The sheet-metal box that holds an incubator's heater has a flat top of 340 × 300 mm with edges rounded to 2 mm, and it needs an insulating layer to keep heat out of the electrical housing above; 800 are wanted a year. Measured from the top's centre, a safety cut-out stands 75 mm to the left and 60 mm forward, with a 36 × 12 mm flange lying front to back, a body 16 mm across and 13 mm high, and wire terminals above that, and two screw heads 1.65 mm high lie 132 mm to the right. The air entering the box can reach 70 °C before the cut-out trips, and the 400 W heater, whose surface can reach 240 °C, warms it further. The housing is taken as 30 °C, and the layer carries nothing.

The layer has to stand more than the entering air's 70 °C, and lie flat over two screw heads. At an assumed flow of 80 m³/h the heater warms the air by about 18 K, to some 90 °C, and the metal above it also takes its radiation. Self-adhesive melamine foam does both: it stands 150 °C, and it is soft enough to close over heads 1.65 mm high. Its adhesive has to be an acrylic one rated for 120 °C. A steel-rule die cuts the slab and its windows in one stroke.

At 12 mm it stays just below the cut-out's 13 mm body, so the terminals remain free. With a conductivity of about 0.035 W/mK it passes about 0.035/0.012 × 0.095 m² × 60 K = 17 W with the whole top at 90 °C, little beside a 400 W heater.

The slab is 336 × 296 mm, 2 mm short of the box on every side. It therefore ends where the rounded edges begin, and its rim is stuck down on flat metal.

The window round the cut-out is 40 × 60 mm, which leaves at least 12 mm round both body and flange for wires and a screwdriver. A second window mirrors it on the right.

CAD program (CadQuery, mm):

```python
"""Top insulation, drawn from the centre of the box's top. BOX_Y and CUTOUT_XY count y from the front of the incubator's chamber."""

import cadquery as cq

CORNER_R = 4  # of the slab and its windows
BOX_Y = (160, 460)
CUTOUT_XY = (-75, 250)
FOAM_T = 12
TOP_FOAM = (336, 296)
FOAM_WINDOW = (40, 60)

slab = (
    cq.Workplane("XY")
    .rect(*TOP_FOAM)
    .pushPoints([(s * CUTOUT_XY[0], CUTOUT_XY[1] - sum(BOX_Y) / 2) for s in (-1, 1)])
    .rect(*FOAM_WINDOW)
    .extrude(FOAM_T)
    .edges("|Z")
    .fillet(CORNER_R)
)

result = slab
```
